- Stops a small bottom-hinged door when it is pushed shut, so that it still leans 8° outward and later falls open by its own weight.
- x rearward from the box's front face, z up from its underside.
- Door: 3 mm thick, 45 mm high. Its outer face turns about x 0, z 3.
- Above hangs a shelf, z 69 to 72, with a slot 6.2 × 3.2 mm centred at x 10.
- In front is a fixed panel, x 0 to 3, whose lower edge is at z 49.
- Two stops share the door, so two are needed a year. A push of 20 N at one corner of the door's top edge may land on one stop alone.
- Parcels slide past it: no sharp points.

The door's inner face at 8° sets the working edge, and the corner between shelf and panel gives the support. A flat plate on edge joins the two, so I cut it from 3 mm acrylic and cement it in. A 6 mm tab in the shelf's slot places it.

Its nose reaches out under the panel and meets the door between 33 and 40 mm above the hinge. The nose's end is cut at the same 8°, so the door lands on a face and not on a point.

The body is 14 mm deep behind the panel. A 20 N push at 45 mm becomes about 25 N at the nose, 30 mm below the shelf. That gives 25 × 30/(3 × 14²/6) = about 8 MPa at the root, which is low for acrylic.

The exposed corners have 0.8 mm radii, for the parcels and against cracks.

CAD program (CadQuery, mm):

```python
"""Flap stop, drawn lying flat: x is the brief's x, y is the brief's z, and the thickness runs along z."""

import cadquery as cq

SHEET = 3
FRONT_BOTTOM = 49
SHELF_Z = 69
CORNER_R = 0.8  # on the corners below the shelf, for the parcels and against cracks
FLAP_SHUT = 8  # its lean on the stops; beyond 3.8 degrees its weight lies outside the hinge, so it always falls open
STOP_NOSE = (33, 40)
STOP_DEEP = 17
STOP_TAB_X, STOP_TAB = 10, 6  # in the shelf

# Stands on edge in the corner of shelf and front panel; its nose reaches out under the panel to the flap
flap = cq.Location((0, SHEET, 0), (0, 0, 1), FLAP_SHUT)
low, high = [(flap * cq.Location((SHEET, up, 0))).toTuple()[0] for up in STOP_NOSE]
stop = (
    cq.Workplane("XY")
    .polyline([
        (low[0], low[1]),
        (STOP_TAB_X, low[1]),
        (STOP_DEEP, FRONT_BOTTOM),
        (STOP_DEEP, SHELF_Z),
        (SHEET, SHELF_Z),
        (SHEET, high[1]),
        (high[0], high[1]),
    ])
    .close()
    .extrude(SHEET)
    .edges("|Z")
    .edges("not >Y")
    .fillet(CORNER_R)
)
tab = cq.Workplane("XY").center(STOP_TAB_X, SHELF_Z).rect(STOP_TAB, 2 * SHEET).extrude(SHEET)

result = stop.union(tab)
```
